Under a gantry's carriage a drawer slides on rods, and this part is its safety catch at one rear corner should a slider work loose. It is welded to the lower edge of a 2 mm thick vertical steel leg. From that edge and the leg's inner face, the drawer's side bar is 3 mm thick, runs 2 mm away and has its bottom 2 mm lower. The bar slides 100 mm lengthwise and must never touch the catch in normal use. If it drops, the catch holds the drawer's 36 N and keeps the bar from wandering off sideways. Ten are made a year.

A hook under the bar does both jobs, and flat bar of 10 x 2 mm bends into one without tooling. The long side is 15 mm high and butts the steel leg's edge, in line with it. The floor then lies 11 mm below the running bar.

The short side is 11 mm high, so its tip stays 2 mm under the bar. A bar that falls lands between the two sides, in an opening 14 mm wide.

The worst place for the load is against the short side, 13.5 mm from the middle of the long one. There 36 x 13.5 = 486 N mm gives 73 MPa in the 10 x 2 section. That is a resting load. A sudden fall may bend the hook, which a catch can afford. It is painted with the piece that carries it.

The part in OpenSCAD (millimetres):

```openscad
// Drawer keeper. The origin lies under the middle of its floor; the steel leg's edge is at z = 15 and its inner face at x = -7.

$fn = 96;

STRIP = 2;
KEEPER_WIDTH = 10;
KEEPER_OPENING = 14;
KEEPER_LEGS = [15, 11];

width = KEEPER_OPENING + 2 * STRIP;
eps = 0.01;

// A box between two values on each axis.
module block(x, y, z) {
    translate([x[0], y[0], z[0]])
        cube([x[1] - x[0], y[1] - y[0], z[1] - z[0]]);
}

// A rectangle standing on the x axis, its two lower corners rounded.
module round_bottomed(width, height, r) {
    hull() {
        for (side = [-1, 1])
            translate([side * (width / 2 - r), r])
                circle(r);
        translate([-width / 2, r])
            square([width, height - r]);
    }
}

// A U of sheet, its back on the x axis, drawn out both ways along y.
module folded_u(width, height, thick, length) {
    rotate([90, 0, 0])
        linear_extrude(length, center = true)
            difference() {
                round_bottomed(width, height, 2 * thick);
                translate([0, thick])
                    round_bottomed(width - 2 * thick, height, thick);
            }
}

difference() {
    folded_u(width, KEEPER_LEGS[0], STRIP, KEEPER_WIDTH);
    block([0, width], [-KEEPER_WIDTH, KEEPER_WIDTH], [KEEPER_LEGS[1], KEEPER_LEGS[0] + eps]);
}
```
